Needed: 50,000 a year, for a 40 mm fan that has to move 4.1 l/s against 300 Pa at 22,000 rpm.

- Datum: the fan frame's inlet face, z running with the air.
- It fits on a steel rotor cup, 19 mm across, open to the rear. The cup's floor lies from z = 2.6 to 3.6 and its rim ends at 17.5. The floor has five 1.8 mm holes on a 6 mm radius.
- Inside the cup, a fixed bearing tube 8 mm across starts at z = 4, the windings start at z = 6 and the magnet at a radius of 8 mm.
- The duct's bore is 37.4 mm at z = 2 and narrows to 37 mm at 19.5, where a fixed base 21.8 mm across and seven vanes begin.
- Nothing may stand ahead of z = 0.
- The impeller and cup together are balanced in two planes to G6.3.
- Air to 45 °C; UL 94 V-0.

The tips run at 2π x 367 x 0.0181 = 42 m/s, so it has to be light, stiff and well centred. I mould it in PBT-GF30 V0, gated on the axis so that it fills and shrinks evenly.

Five blades reach a radius of 18.1 mm and clear the bore by 0.43 to 0.59 mm. Each sweeps 57° of its 72° share. As none overlaps the next along the axis, two mould halves are enough. The blades have a blunt nose and a thinner tail.

The hub is 21.8 mm across, in line with the base behind it. Its bore clears the cup by 0.15 mm, and ten short ribs near the floor press on the cup by 0.08 mm on the diameter. Narrow ribs centre it without the hoop stress of a full press fit.

Five 1.6 mm studs go through the cup's holes and are heat-staked inside; they carry the torque. Ten shallow pockets in the front face take balancing putty.

CAD program (FreeCAD, mm):

```python
"""Impeller."""

import math

import FreeCAD as App
import Part
from FreeCAD import Vector

FAN_L = 28
HUB_R = 10.9
HUB_WALL = 1.4
BLADES, BLADE_W, BLADE_ROWS = 5, (1.8, 2.3), [(3, 0), (7.5, 23), (12, 42), (16.5, 57)]
BLADE_FULL, BLADE_NOSE = (1, 1, 0.85, 0.6), 0.2  # share of the width at each row: a blunt nose and a thin tail
BLADE_LAND = 4.4  # degrees from a blade's middle to just past its edge
TIP_R, HUB_FROM, HUB_FLOOR, HUB_TO, HUB_NOSE, HUB_EASE = 18.1, 0.9, 2.6, 18.5, 1, 0.2
CUP_R = 9.5
CUP_T = 1
PRESS = 0.08  # of the ribs on the cup, on the diameter
HUB_RIBS, HUB_RIB_W, HUB_RIB_TO, HUB_PLAY = 10, 0.8, 6, 0.15  # centre the impeller on the cup
STUD_R, STUD_D, STUD_HEAD = 6, 1.6, (2.6, 0.9)  # one for each blade, heat-staked inside the cup
PUTTY_R, PUTTY_D, PUTTY_L = 7.6, 3, 0.8  # pockets for balancing; the second plane is inside the hub's rim, behind the cup
DRAFT, HUB_DRAFT = 0.6, 1.5

ORIGIN, Z = Vector(0, 0, 0), Vector(0, 0, 1)


def turned(*outline, arc=360):
    """A solid of revolution about z, from (radius, z) corners."""
    corners = [Vector(r, 0, z) for r, z in outline]
    return Part.Face(Part.makePolygon(corners + corners[:1])).revolve(ORIGIN, Z, arc)


def around(part, count):
    """Copies of a part, spread evenly about z."""
    return [part.rotated(ORIGIN, Z, 360 * i / count) for i in range(count)]


def stud(d, grip, head, staked):
    """A peg along z with its staked head, or as moulded, with the same volume."""
    r, (wide, high) = d / 2, head
    if staked:
        return turned((0, 0), (r, 0), (r, grip), (wide / 2, grip), (wide / 2, grip + high), (0, grip + high))
    return Part.makeCylinder(r, grip + high * (wide / d) ** 2)


def blade(rows, widths, tip, shares):
    """A cambered blade: a radial section, turned further at each height."""
    root = HUB_R - HUB_WALL / 2
    sections = []
    for (z, angle), share in zip(rows, shares):
        inner, outer = (share * w for w in widths)
        corners = [(root, -inner / 2, 0), (tip, -outer / 2, 0), (tip, outer / 2, 0), (root, inner / 2, 0)]
        section = Part.makePolygon([Vector(*p) for p in corners + corners[:1]])
        section.Placement = App.Placement(Vector(0, 0, z), App.Rotation(Z, angle))
        sections.append(section)
    return Part.makeLoft(sections, True, False, False, 8)


def lee(rows, count, land=BLADE_LAND):
    """The room behind a ring of blades: each tooth runs through one blade and slopes back to the edge of the next."""
    (first, _), (last, sweep) = rows[0], rows[-1]
    way = math.copysign(1, sweep)
    front, back = -way * land, sweep + way * (land - 360 / count)
    sections = []
    for z, angle in rows:
        parting = front + (back - front) * (z - first) / (last - first)
        corners = [
            Vector(r * math.cos(math.radians(a)), r * math.sin(math.radians(a)), z)
            for r, a in ((6, angle), (27, angle), (27, parting), (6, parting))
        ]
        sections.append(Part.makePolygon(corners + corners[:1]))
    return Part.makeLoft(sections, True, False, False, 8)


def slope(length, draft=DRAFT):
    return length * math.tan(math.radians(draft))


def hub_pad(rows, count):
    """Behind a blade the hub's wall is drafted the other way."""
    first, last = rows[0][0], rows[-1][0]
    inside, outside = HUB_R - HUB_WALL / 2, HUB_R + 0.02
    ring = turned((inside, first), (outside + slope(last - first, HUB_DRAFT), first), (outside, last), (inside, last))
    ring = ring.rotated(ORIGIN, Z, 180)  # keeps the seam of the cone off the pad
    return ring.common(lee(rows, count, BLADE_LAND + 0.2))


staked = True

bore, parting = CUP_R + HUB_PLAY, BLADE_ROWS[-1][0]
hub = turned(
    (0, HUB_FROM),
    (HUB_R - HUB_NOSE, HUB_FROM),
    (HUB_R - slope(parting - HUB_FLOOR, HUB_DRAFT), HUB_FLOOR),
    (HUB_R, parting),
    (HUB_R - HUB_EASE, HUB_TO),
    (bore + slope(HUB_TO - HUB_FLOOR), HUB_TO),
    (bore, HUB_FLOOR),
    (0, HUB_FLOOR),
)
vane = (
    blade(BLADE_ROWS, BLADE_W, TIP_R + 1, BLADE_FULL)
    .common(Part.makeBox(100, 50, 100, Vector(-50, BLADE_NOSE, -50)))
    .common(Part.makeCylinder(TIP_R, FAN_L))
    .fuse(hub_pad(BLADE_ROWS, BLADES))
)
crest, root = CUP_R - PRESS / 2, HUB_R - HUB_WALL / 2
peg = stud(STUD_D, CUP_T, STUD_HEAD, staked).translated(Vector(STUD_R, 0, HUB_FLOOR))
rib = turned(
    (crest, HUB_FLOOR), (root, HUB_FLOOR), (root, HUB_RIB_TO + 2), (crest, HUB_RIB_TO),
    arc=math.degrees(HUB_RIB_W / CUP_R),
)
pocket = (
    turned((0, 0), (PUTTY_D / 2, 0), (PUTTY_D / 2 - HUB_EASE, PUTTY_L), (0, PUTTY_L))
    .translated(Vector(PUTTY_R, 0, HUB_FROM))
    .rotated(ORIGIN, Z, 90 / BLADES)
)
impeller = (
    hub.fuse(around(vane, BLADES))
    .fuse(around(rib, HUB_RIBS))
    .fuse(around(peg, BLADES))
    .cut(around(pocket, 2 * BLADES))
    .removeSplitter()
)

result = impeller
Part.show(result)
```
